- Turns four rollers that squeeze a tube in a peristaltic dosing pump.
- Heights are from the face of the pump plate, on the rotor's axis.
- Motor shaft: 6 mm, ending at 16 mm, with a flat 0.5 mm deep from 4 mm upward. The motor's 12 mm boss stands 1 mm above the plate.
- Rollers: 8 mm outside, 13.7 mm long, between 9.15 and 22.85 mm. They run on four 3 mm pins, 24 mm long, 10 mm from the axis, ending at 26 mm.
- A disc, 31 mm across, closes the rollers' outer end at 23 mm. An M3 screw on the axis holds it and reaches 5 mm into the rotor.
- Round the rollers lies a track of 16.56 mm radius. The squeezed tube is 2.56 mm thick and must stay on the rollers.
- 12 or 100 rpm; at most 1 N m.
- Drips of dilute acid or base are wiped off. 1500 a year.

Everything here is concentric except the pins and one set screw, so the rotor is turned from 6061-T6 bar and the pin holes are reamed on the mill. It is anodised black.

- **Flange:** 31 mm across, it leaves 1.06 mm to the track. The squeezed tube is 2.56 mm thick and can't slip through.
- **Pin seats:** the flange is 7 mm thick and holds each pin over more than twice its diameter. The pins stand out like cantilevers, and one jammed roller could load its pin with 1 N m / 10 mm = 100 N. Holes of 2.97 mm make a press fit.
- **Hub:** at 11 mm across it clears the rollers by 0.5 mm.
- **Bore:** 6.02 mm, and 0.5 mm deeper than the shaft reaches, so the shaft doesn't bottom. Beyond it an M3 thread takes the disc's screw.
- **Drive:** an M3 set screw meets the shaft's flat 6 mm above the plate. Its hole runs midway between two pins and misses both.

CAD program (FreeCAD, mm):

```python
"""Pump rotor. Heights here are from the back of the pump plate, 5 mm below its face."""

import FreeCAD as App
import Part
from FreeCAD import Vector
import math

BACK = Vector(0, 1, 0)
UP = Vector(0, 0, 1)
ROTOR_D = 31
ROTOR_Z = (7, 14, 28)
GRUB_Z = 11
ROLLERS = 4
ROLLER_R = 10
PIN_SEAT = 2.97


def ring(radius, count, z=0, start=0):
    angles = [math.radians(start + 360 / count * k) for k in range(count)]
    return [Vector(radius * math.cos(a), radius * math.sin(a), z) for a in angles]


def spun(profile):
    """The solid that corners (r, z) sweep about z."""
    points = [Vector(r, 0, z) for r, z in profile]
    face = Part.Face(Part.makePolygon(points + points[:1]))
    return face.revolve(Vector(0, 0, 0), UP, 360)


ROTOR_SIDE = [(ROTOR_D / 2, ROTOR_Z[0]), (ROTOR_D / 2, ROTOR_Z[1] - 0.5), (ROTOR_D / 2 - 0.5, ROTOR_Z[1]), (5.5, ROTOR_Z[1]), (5.5, ROTOR_Z[2])]
ROTOR_BORE = (6.02, 14.5)

rotor = spun([(1.5, ROTOR_Z[0]), *ROTOR_SIDE, (1.5, ROTOR_Z[2])])
rotor = rotor.cut(Part.makeCylinder(ROTOR_BORE[0] / 2, ROTOR_BORE[1], Vector(0, 0, ROTOR_Z[0])))  # 6 mm D shaft
for point in ring(ROLLER_R, ROLLERS, ROTOR_Z[0], start=45):
    rotor = rotor.cut(Part.makeCylinder(PIN_SEAT / 2, ROTOR_Z[1] - ROTOR_Z[0], point))
rotor = rotor.cut(Part.makeCylinder(3 / 2, ROTOR_D, Vector(0, 0, GRUB_Z), BACK))

result = rotor.removeSplitter()
Part.show(result)
```
